- Needed: the housing of a small solenoid valve that steers control oil, 3,000 a year.
- Datum: centre of the base, x along the spool, z up.
- Base, on O-rings 8 x 2: P and T (0, ±10.4), A (8.8, 0), B (-8.7, 0). M5 x 50 screws at (21.5, ±15.5), (-19, ±16.25) reach 8 into the part below.
- Spool: diameter 11.992, axis z 24, stroke ±2.5. Lands at x ±(5.5 to 10) and ±(18.5 to 22.5). At rest P is shut and A and B drain to T.
- Centring washers of 14 stop at x ±22.5. Their spring rooms must drain to T.
- Solenoid tubes M20 x 1 enter each end to x ±25.7; their 23 collars seat at x ±34.5, over an O-ring 17.5 x 1.5 on an 18 neck. An O-ring 27 x 1.5 seals each coil to the end face.
- A nameplate is pinned on top at (28, 8.5) and (-28, -8.5), pins 2 x 5.
- Oil: 250 bar at P, A and B; 160 bar at T.

The supply and tank passages wrap round the bore, so this is a cored sand casting. Grey iron GJL-300 machines and hones well, and the pressure stays at 250 bar.

Only the A and B galleries need exact edges. I cut them from x 6.5 to 11 mm, 18 mm across. At rest each land then overlaps the P side by 1 mm and leaves 1 mm open to tank. The P and tank galleries stay as cored, 4.5 mm wide, because the spool always leaves at least 1.5 mm of each open. A cored bridge under the bore joins the tank galleries to port T, and a 2 mm hole drains each spring room into them.

Each end has an M20 x 1 thread and a 20.4 mm counterbore. Round the 18 mm neck this leaves 1.2 mm for a 1.5 mm cord, a squeeze of 20%. A 30 degree lead-in guides the ring in.

The screws bear 42 mm above the base, which gives their 8 mm of reach. The body is 69 x 45 x 47 mm.

The model, in build123d:

```python
"""Pilot body."""

import math
from build123d import *

PILOT_BOLTS = [(21.5 - u, v - 15.5) for u, v in ((0, 0), (40.5, -0.75), (40.5, 31.75), (0, 31))]
PILOT_PORTS = {n: (21.5 - u, v - 15.5) for n, u, v in (("P", 21.5, 25.9), ("T", 21.5, 5.1), ("A", 12.7, 15.5), ("B", 30.2, 15.5))}
PILOT_SEAL = (11.7, 1.5)
LEAD_IN, LEAD_ANGLE = 0.5, 30  # a side, where a spool or an O-ring enters a bore
PILOT_L, PILOT_W, PILOT_H, PILOT_AXIS, PILOT_STOCK = 69, 45, 47, 24, 2
PILOT_HOLE, PILOT_SEAT, PILOT_CLAMP = 5.5, 10, 42
PILOT_BORE, PILOT_CORE, PILOT_GALLERY_D, PILOT_CORED_W, PILOT_TANK = 12, 9.5, 18, 4.5, 16.75
PILOT_GALLERY, BRIDGE_Y, BRIDGE_H = (6.5, 11), -8, (5, 12.5)  # A and B are cut, P and T are cored
PILOT_WAY, PILOT_PORT_DEPTH = 4.5, {"P": 11, "T": 10, "A": 15.8, "B": 15.8}
PILOT_SHOULDER, TUBE_THREAD, TUBE_SEAL, VENT_D, VENT_R = 22.5, 20, (20.4, 2.8), 2, 8.2  # M20 x 1, tightened to 25 N m
TUBE_LEAD_IN, PILOT_LEAD_IN = 0.4, 0.25
COIL_GROOVE = (26.4, 30.8, 1.15)
NAMEPLATE_PINS = [(28, 8.5), (-28, -8.5)]
NAMEPLATE_PIN = (2, 5)
LOW = (Align.CENTER, Align.CENTER, Align.MIN)
CUT = Mode.SUBTRACT
UP, DOWN = (0, 0, 1), (0, 0, -1)


def tan(angle):
    return math.tan(math.radians(angle))


def rod(d, z0, z1, mode=Mode.ADD):
    with Locations((0, 0, z0)):
        Cylinder(d / 2, z1 - z0, align=LOW, mode=mode)


def cone(d0, d1, z0, z1, mode=Mode.ADD):
    with Locations((0, 0, z0)):
        Cone(d0 / 2, d1 / 2, z1 - z0, align=LOW, mode=mode)


def lead_in(d, z, width=LEAD_IN, mode=CUT):
    """Widens the mouth of a bore that opens upward at z."""
    cone(d, d + 2 * width, z - width / tan(LEAD_ANGLE), z, mode)


def groove(d0, d1, z0, z1):
    add(Pos(0, 0, z0) * make_ring(d1, d0, z1 - z0), mode=CUT)


def drill(at, along, d, depth, lead=0, mode=CUT):
    with Locations(Plane(at, z_dir=along)):
        rod(d, -lead, depth, mode)


def make_ring(outer, inner, length):
    with BuildPart() as ring:
        rod(outer, 0, length)
        rod(inner, 0, length, CUT)
    return ring.part


def pilot_casting():
    with BuildPart() as casting:
        with BuildSketch(Plane.XY.offset(PILOT_AXIS)) as plan:
            Rectangle(PILOT_L + 2 * PILOT_STOCK + 1, PILOT_W)
        extrude(amount=PILOT_H + PILOT_STOCK - PILOT_AXIS, taper=1)
        extrude(plan.sketch, amount=-PILOT_AXIS - PILOT_STOCK, taper=1)
    return casting.part


def pilot_core():
    """Bore, supply gallery, and the two tank galleries with the bridge under them."""
    low = sum(BRIDGE_H) / 2
    with BuildPart() as core:
        for x, y in ((0, PILOT_PORTS["P"][1]), (PILOT_TANK, BRIDGE_Y), (-PILOT_TANK, BRIDGE_Y)):
            with BuildPart() as gallery:
                with BuildSketch(Plane.YZ.offset(x)):
                    with Locations((0, PILOT_AXIS)):
                        Circle(PILOT_GALLERY_D / 2)
                    SlotCenterPoint((y / 2, (PILOT_AXIS + low) / 2), (0.8 * y, low + 2), 7)
                extrude(amount=PILOT_CORED_W / 2, both=True)
        with BuildPart() as bridge:
            with Locations((0, BRIDGE_Y, low)):
                Box(2 * PILOT_TANK + PILOT_CORED_W, PILOT_CORED_W, BRIDGE_H[1] - BRIDGE_H[0])
            fillet(bridge.edges(), 2)
        with Locations(Plane.YZ * Pos(0, PILOT_AXIS)):
            Cylinder(PILOT_CORE / 2, 2 * PILOT_SHOULDER + 4)
        for s in (1, -1):
            with Locations(Plane((0, 0, PILOT_AXIS), z_dir=(s, 0, 0))):
                rod(TUBE_THREAD - 5, PILOT_SHOULDER + PILOT_STOCK, PILOT_L / 2 + 2 * PILOT_STOCK)
    return core.part


with BuildPart() as body:
    add(pilot_casting())
    Box(PILOT_L, 2 * PILOT_W, PILOT_H, align=LOW, mode=Mode.INTERSECT)
    add(pilot_core(), mode=CUT)
    for s in (1, -1):
        with Locations(Plane((0, 0, PILOT_AXIS), z_dir=(s, 0, 0))):
            rod(PILOT_BORE, 0, PILOT_SHOULDER + 1, CUT)
            lead_in(PILOT_BORE, PILOT_SHOULDER, PILOT_LEAD_IN)
            rod(PILOT_GALLERY_D, *PILOT_GALLERY, CUT)
            rod(TUBE_THREAD - 1, PILOT_SHOULDER, PILOT_L / 2, CUT)
            rod(TUBE_THREAD, PILOT_SHOULDER + 1.5, PILOT_L / 2, CUT)
            rod(TUBE_SEAL[0], PILOT_L / 2 - TUBE_SEAL[1], PILOT_L / 2, CUT)
            lead_in(TUBE_SEAL[0], PILOT_L / 2, TUBE_LEAD_IN)
            groove(*COIL_GROOVE[:2], PILOT_L / 2 - COIL_GROOVE[2], PILOT_L / 2)
        drill((s * PILOT_SHOULDER, 0, PILOT_AXIS - VENT_R), (-s, 0, 0), VENT_D, PILOT_SHOULDER - PILOT_TANK)  # spring room to tank
    for name, (x, y) in PILOT_PORTS.items():
        drill((x, y, 0), UP, PILOT_WAY, PILOT_PORT_DEPTH[name])
        drill((x, y, 0), UP, *PILOT_SEAL)
    for x, y in PILOT_BOLTS:
        drill((x, y, 0), UP, PILOT_HOLE, PILOT_H)
        drill((x, y, PILOT_CLAMP), UP, PILOT_SEAT, PILOT_H)
    for x, y in NAMEPLATE_PINS:
        drill((x, y, PILOT_H), DOWN, NAMEPLATE_PIN[0], NAMEPLATE_PIN[1] + 0.5)

result = body.part
```
